This is the outer casing of a stepper's oil damper. It stands on a base 38 mm across with a 34.4 mm spigot, 2 mm high. Inside is a 29 mm liner, and the space between them holds oil and air at up to about 1 bar over atmosphere. A cover closes the top: its rim is 131 mm above the casing's foot, and its 35.3 mm body, with an O-ring 6.7 mm below the rim, narrows to 33 mm just under the rim. Once the damper is filled, the casing must hold the cover down for good, so that it clamps the liner. The piston's thrust doesn't pass through it. 120,000 a year.

Pressure hardly matters here: 1 bar on the cover is about 100 N. What counts is a smooth seat for the O-ring and a permanent closure that needs no thread.

I take stock 38 x 1.5 mm tube in S235, sawn to 130 mm, so that it stops 1 mm short of the cover's rim and can't hold the cover up. Its 35 mm bore leaves a 3 mm gap round the liner for oil and air. A sawn tube's bore is too rough to seal on, so the top 10 mm is bored to 35.4 mm, with a cone at the mouth that lets the ring in uncut.

After filling, the top is rolled inward by 1.2 mm into the cover's neck. The bend starts 4 mm below the rim, above the O-ring, so the seat stays round. The foot is square and is welded to the base before the liner goes in.

The model, in OpenSCAD:

```openscad
// Damper shell. Its mouth is bored for the cover's seal. After filling, it is rolled into the cover's neck, which clamps rod guide, liner and foot valve.

$fn = 96;

TUBE_D = 38;
SHELL_Z = 21;
SHELL_L = 130;
SHELL_WALL = 1.5;
SHELL_SEAT = [35.4, 10];
LINER_Z = 28;
LINER_L = 112;
LEAD_IN = [0.55, 2];  // the cone that takes the O-ring in widens by 0.55 a side; the 2 is not used here, as this cone is 1.5 long
CRIMP_DEPTH = 1.2;
CRIMP_FLAT = 2.5;
CRIMP_L = 4;
HEAD_FLANGE = 2.5;
SHELL_R = TUBE_D / 2 - SHELL_WALL;
SEAT_R = SHELL_SEAT[0] / 2;
COVER_IN = -9.5;
HEAD_Z = LINER_Z + LINER_L;
COVER_Z = HEAD_Z + HEAD_FLANGE - COVER_IN;

rolled = CRIMP_DEPTH;

r = TUBE_D / 2;
seat = SHELL_L - SHELL_SEAT[1];
neck = COVER_Z - SHELL_Z;

rotate_extrude()
    polygon([
        [SHELL_R, 0],
        [SHELL_R, seat - 0.5],
        [SEAT_R, seat],
        [SEAT_R, neck - CRIMP_L],
        [SEAT_R - rolled, neck - CRIMP_FLAT],
        [SEAT_R - rolled + LEAD_IN[0], SHELL_L],
        [r - rolled, SHELL_L],
        [r - rolled, neck - CRIMP_FLAT],
        [r, neck - CRIMP_L],
        [r, 0],
    ]);
```
